Dark surround for the touch screen on a benchtop instrument. Millimetres from the centre of the sloping face: u across, v up, w outward.

- It fills a trim ring whose inner edge is 304 wide and 172 high in the middle, bowed at radius 1,594, with corners of radius 18. The ring's lip reaches 4 inward, top at w -0.8, and must be held down.
- Picture 171×128, centred, glass at w -4. Fingertips must reach its edges. A soft seal needs 1 mm over the glass.
- Lamp 8×8 at (-126, 47).
- USB socket 8×16 at (-126, -31); its flange's front is at w -8.8, with 3.2 holes 14 above and below. Plugs push with up to 35 N.
- A steel bracket, front at w -19, has 4 mm holes at (±112, ±60); the frame between, 10 mm. The frame is also open behind the picture, 200×150, and behind lamp and socket, 16×106 centred on (-126, 1).
- No visible screws; wiped with 70% ethanol.
- 3,000 a year; any mould one-pull.

With no screws allowed in front, they all go into bosses at the back. These run square to the face, so one straight pull frees them. The part is injection moulded in PC-ABS V0.

- **Plate:** 2.5 mm thick, 0.2 mm inside the ring all round, with its front edge chamfered 1.2 mm. Its back lies on the ring's lip.
- **Window:** 171 × 128 mm at the back, with sides sloping at 33° to about 177 × 134 mm in front. The glass lies 5.7 mm below the front, and upright sides would keep a fingertip off the picture's edge.
- **Rim:** 3.5 mm wide round the window, reaching back to w = -3. That leaves the 1 mm for the seal.
- **Main bosses:** four, 17.9 mm long, pass through the frame and end 0.3 mm clear of the bracket, whose screws pull the bezel down on the ring's lip. At 18.2 mm, their tips would meet the bracket just as the plate meets the lip, so the screws couldn't press on the lip, and bosses moulded 0.1 mm too long would leave the ring loose.
- **USB bosses:** two, 8 mm long. A plug's push puts 35 / 2 = 17.5 N on each screw.
- **Lamp hole:** 8.4 × 8.4 mm, for the 0.2 mm all round that the USB socket has. At 8 × 8 mm it would leave the lamp no clearance, and the lamp might not go in.

The model, in build123d:

```python
"""Bezel."""

from build123d import *

RING_X = 158
RING_Y = 92
RING_BOW = 1600
RING_R = 24
RING_W = 6
SCREEN = (171, 128)
GLASS = -4
BRACKET = -19
BEZEL_BACK, BEZEL_T = -0.8, 2.5
LAMP, USB, USB_EARS = (-126, 47), (-126, -31), 28
BEZEL_BOSSES = [(x, y) for x in (-112, 112) for y in (-60, 60)]
SIDES = (-1, 1)


def grown(size, by):
    return [v + 2 * by for v in size]


def pad(size, r, z0, z1, taper=0, spots=((0, 0),), mode=Mode.ADD, on=Plane.XY):
    """Rectangles with round corners, drawn at z0, that run to z1 and narrow by the taper."""
    with BuildSketch(on.offset(z0)) as s:
        with Locations(*spots):
            RectangleRounded(*size, r) if r else Rectangle(*size)
    extrude(s.sketch, abs(z1 - z0), dir=on.z_dir * (z1 - z0), taper=taper, mode=mode)


def rod(d, z0, z1, taper=0, spots=((0, 0),), mode=Mode.ADD, on=Plane.XY):
    """The same with circles."""
    with BuildSketch(on.offset(z0)) as s:
        with Locations(*spots):
            Circle(d / 2)
    extrude(s.sketch, abs(z1 - z0), dir=on.z_dir * (z1 - z0), taper=taper, mode=mode)


def window(size, r, z0, z1, taper=0, spots=((0, 0),), on=Plane.XY):
    pad(size, r, z0, z1, taper, spots, Mode.SUBTRACT, on)


def holes(d, z0, z1, spots=((0, 0),), on=Plane.XY, taper=0):
    rod(d, z0, z1, taper, spots, Mode.SUBTRACT, on)


def bosses(d, bore, z0, z1, spots, on=Plane.XY):
    """Cored screw bosses, from their tips at z0 to their roots."""
    rod(d, z0, z1, -1, spots, on=on)
    holes(bore, z0, z1, spots, on, 0.6)


def barrel(inset):
    """The trim ring's outline, with bowed top and bottom."""
    with BuildSketch() as s:
        Rectangle(2 * (RING_X - inset), 3 * RING_Y)
        for side in SIDES:
            with Locations((0, side * (RING_Y - RING_BOW))):
                Circle(RING_BOW - inset, mode=Mode.INTERSECT)
        fillet(s.vertices(), RING_R - inset)
    return s.sketch


USB_SCREWS = [(USB[0], USB[1] + s * USB_EARS / 2) for s in SIDES]

with BuildPart() as p:  # without its grain
    extrude(Pos(0, 0, BEZEL_BACK) * barrel(RING_W + 0.2), BEZEL_T)
    chamfer(p.faces().sort_by(Axis.Z)[-1].edges(), 1.2)
    pad(grown(SCREEN, 3.5), 4, GLASS + 1, BEZEL_BACK, -20)
    window(SCREEN, 1, GLASS + 1, BEZEL_BACK + BEZEL_T, -33)
    window((8.4, 8.4), 1, BEZEL_BACK, 2, spots=[LAMP])
    window((8.4, 16.4), 1, BEZEL_BACK, 2, spots=[USB])
    bosses(7, 2.9, BRACKET + 0.3, BEZEL_BACK, BEZEL_BOSSES)  # clear of the bracket, so that the screws press the plate on the ring's lip
    bosses(6, 2.4, BEZEL_BACK - 8, BEZEL_BACK, USB_SCREWS)

result = p.part
```
